Each landing bow of a 25 kg drone bolts up into a plate inside the fuselage; we need 300 plates a year. Measured from the middle of the bolt pattern, four M5 bolts stand at ±30 mm across and ±12 mm lengthwise, with 14 mm spacers below the plate and T-nuts (6.5 mm barrel, 15 mm flange) above. Two lengthwise plywood frames, 4 mm thick, have their inner faces at ±54 mm and notches 30.2 mm long for the plate. At the rear bow a former's face stands 36.5 mm behind the middle and may be bonded to, while a payload floor and its cover are lifted past 37.5 mm ahead. The worst case is a 3 g landing with drift: about 450 N upward and a lengthwise twist of 44 N m.

The twist governs, and it leaves the plate through the glue along the two frames. I cut the plate from 9 mm plywood on the laser, 108 mm wide to fill the space between the frames and 72.8 mm long. That length ends 0.1 mm short of the rear former, which is a bond line.

Each side edge takes half the twist. Leaving out the notch, that gives a peak shear of 6 x 22,000 x 72.8 / (9 x (72.8³ - 30.2³)) = 3.0 MPa. The 450 N upward adds 225 / (9 x 42.6) = 0.6 MPa if the tabs carry none of it, which makes 3.6 MPa before any help from the former. That is high enough for a lasting glue joint to need a drop test. Length counts squared here, so I use all the room there is.

Tabs 30 mm long reach 4 mm further on each side, through the frames' notches. The four 6.5 mm holes take the T-nuts' barrels, and the thick plate gives their prongs depth to bite. One shape serves both bows.

The model, in CadQuery:

```python
"""Leg plate."""

import cadquery as cq

GLUE = 0.1
PLY = 3
PLY_WEB = 4
PLY_FIREWALL = 9
TNUT_HOLE = {3: 4.2, 5: 6.5}
POD_NOTCH = (88, 62)
TRAY_TAB = 30
FORMERS = (-450, -270, -76, POD_NOTCH[1] - 3.2, 300, 362)
FRAME_X = 56
BOW_Y = (-133, 262)
BOW_BOLT = (30, 12)

LEG_PLATE_T = PLY_FIREWALL
LEG_PLATE_L = 2 * (FORMERS[4] - PLY / 2 - GLUE - BOW_Y[1])  # the rear plate reaches the rear former and is bonded to it

half = FRAME_X - PLY_WEB / 2

result = (
    cq.Workplane("XY")
    .box(2 * half, LEG_PLATE_L, LEG_PLATE_T)
    .union(cq.Workplane("XY").box(2 * (half + PLY_WEB), TRAY_TAB, LEG_PLATE_T))
    .faces(">Z")
    .workplane(origin=(0, 0, 0))
    .rarray(2 * BOW_BOLT[0], 2 * BOW_BOLT[1], 2, 2)
    .hole(TNUT_HOLE[5])
)
```
